This piece carries a 42 mm square motor with its controller, under 1 kg, on the end cap of a linear axis, and covers the shaft coupling between them. Take z from the cap's face toward the motor, and x, y from the shaft's axis.

- Cap: a collar 31.96 across and 12.2 long, with a 90° V-groove centred at z 6.55, 2.15 half-width. A 3 mm pin stands out 4 at (7.5, −17.5) and stops rotation.
- Motor: face at z 42.5, pilot 22 across and 2 high, M3 threads on a 31 mm square, free for 5 deep.
- Coupling: 16.5 across, turning at 1,500 rpm.
- Controller: on top of the motor (y points up), its underside at y 21. It reaches back over this piece to z 41.5.
- Bed: the axis stands on a plane at y −28.5.

The motor must come off the axis with this piece, from outside, and go back without play. Torque is 0.34 N m. Nothing may be wider than 45. We need 4,000 a year.

Shaft alignment is the job, so the collar bore, the end face and the motor's pilot hole are machined in one set-up on an A380 die casting.

The bore is 32.0 and 13 deep, 0.04 larger than the collar. Three M3 set screws hold it, from above and from both sides. They sit at z 6.8, 0.25 beyond the groove's middle, so their tips press on the outer flank and draw the housing against the cap's face. Round them the body is 43.7 square to give thread length; past z 9.5 it steps in by 0.5 a side toward the motor's size.

There is no set screw below. It would have 6.7 free beneath it, and the short leg of a 1.5 mm key takes about 14, so where the bed runs on under the motor, the motor couldn't come off. The upper one and the side pair take up the play and draw the face home. The upper one sets the motor 0.02 high, half the play, and the coupling takes that.

At the motor's end the top steps down by 0.5 over the last 2, which leaves 0.6 under the controller. Without the step it would stand at y 20.9, under 0.1 below the controller, while a casting's outside can stray further than that from its machined bore.

The motor screws go in from the cap's end. Their ways are cored from both ends down to a 5.5 web, with the head's seat at z 16.5, so an M3 x 30 reaches 4 into the motor. Cores from one end only would be long and thin. A 4 mm wall holds the pilot. The pin's hole is 3.4, since the collar centres and the pin only stops rotation.

CAD program (CadQuery, mm):

```python
"""Coupling housing."""

from math import radians, tan
import cadquery as cq

HOUSING_L = 42.5
STOCK = 0.5
DRAFT, SLIM_DRAFT = 1.5, 0.6
CLEAR = {2: 2.4, 2.5: 2.9, 3: 3.4, 4: 4.5}
COLLAR_D = 32
VEE_Z = 6.8
PIN_AT = (7.5, -17.5)
PIN_L = 10
PIN_IN = 6
PIN_WAY = 3.4
HOUSING_W, HOUSING_CORNER, HOUSING_STEP, HOUSING_BAND = 43.7, (2.6, 4.7), (9.5, 11), 0.5
HOUSING_WALL, HOUSING_SEAT, HOUSING_WEB, HOUSING_CORES, COLLAR_BORE_L = 4, 16.5, 5.5, (7, 6.2), 13
TOP_STEP, TOP_STEP_L = 0.5, 2  # keeps the as-cast top clear of the controller
BOLT_GRID = 31
PILOT_D = 22
BOLTS = [(i * BOLT_GRID / 2, j * BOLT_GRID / 2) for i in (-1, 1) for j in (-1, 1)]


def slope(degrees):
    return tan(radians(degrees))


def half_section(*points):
    """A solid revolved from an outline of (radius, z)."""
    return cq.Workplane("XZ").polyline(points).close().revolve(360, (0, 0, 0), (0, 1, 0))


def octagon(width, corner, z=0):
    a, b = width / 2, width / 2 - corner
    points = [(b, -a), (a, -b), (a, b), (b, a), (-b, a), (-a, b), (-a, -b), (-b, -a)]
    return cq.Wire.makePolygon([cq.Vector(x, y, z) for x, y in points], close=True)


def cores(d, depth, draft, z, direction):
    """Cored holes at the bolts, from the level z."""
    cone = cq.Solid.makeCone(
        d / 2, d / 2 - depth * slope(draft), depth, cq.Vector(0, 0, z), cq.Vector(0, 0, direction)
    )
    return cq.Workplane("XY").pushPoints(BOLTS).eachpoint(lambda loc: cone.moved(loc), True)


def housing_half(z):
    return HOUSING_W / 2 - z * slope(SLIM_DRAFT) - HOUSING_BAND * (z > HOUSING_STEP[0])


def housing_casting():
    r, wall = COLLAR_D / 2 - 0.3, HOUSING_L - HOUSING_WALL
    rows = zip((0, *HOUSING_STEP, HOUSING_L), (HOUSING_CORNER[0], *HOUSING_CORNER, HOUSING_CORNER[1]))
    body = cq.Workplane(obj=cq.Solid.makeLoft([octagon(2 * housing_half(z), corner, z) for z, corner in rows], True))
    bore = half_section(
        (0, -STOCK),
        (r, -STOCK),
        (r - HOUSING_L * slope(DRAFT), wall),
        (PILOT_D / 2 - 0.3, wall),
        (PILOT_D / 2 - 0.5, HOUSING_L),
        (0, HOUSING_L),
    )
    body = body.cut(bore.edges(cq.selectors.RadiusNthSelector(-2)).fillet(1))
    # The top steps down under the controller, with the same draft as the outside
    low, high = HOUSING_L - TOP_STEP_L, HOUSING_L + 1
    step = [
        (housing_half(low) - TOP_STEP, low),
        (HOUSING_W, low),
        (HOUSING_W, high),
        (housing_half(high) - TOP_STEP, high),
    ]
    body = body.cut(cq.Workplane("YZ").polyline(step).close().extrude(HOUSING_W, both=True))
    # The motor screws' ways are cored from both ends, down to a web under each head
    body = body.cut(cores(HOUSING_CORES[0], HOUSING_SEAT + STOCK, 2, -STOCK, 1))
    return body.cut(cores(HOUSING_CORES[1], HOUSING_L - HOUSING_SEAT - HOUSING_WEB, 2, HOUSING_L, -1))


r = COLLAR_D / 2
housing = (
    housing_casting()
    .cut(half_section((0, 0), (r + 0.6, 0), (r, 0.6), (r, COLLAR_BORE_L), (0, COLLAR_BORE_L)))
    .copyWorkplane(cq.Workplane("XY", origin=(0, 0, HOUSING_L)))
    .circle(PILOT_D / 2)
    .cutBlind(-HOUSING_WALL)
    .pushPoints(BOLTS)
    .hole(CLEAR[3])
    .cut(cq.Workplane("XY").pushPoints([PIN_AT]).circle(PIN_WAY / 2).extrude(PIN_L - PIN_IN + 1))
)

# Set screws from above and both sides; below, a bed leaves no room for the key
face = housing_half(VEE_Z) + 0.1
for x, y in ((1, 0), (0, 1), (-1, 0)):
    side = cq.Plane(origin=(face * x, face * y, VEE_Z), normal=(x, y, 0))
    housing = housing.cut(cq.Workplane(side).circle(3 / 2).extrude(-(HOUSING_W / 2 - r + 1)))

result = housing
```
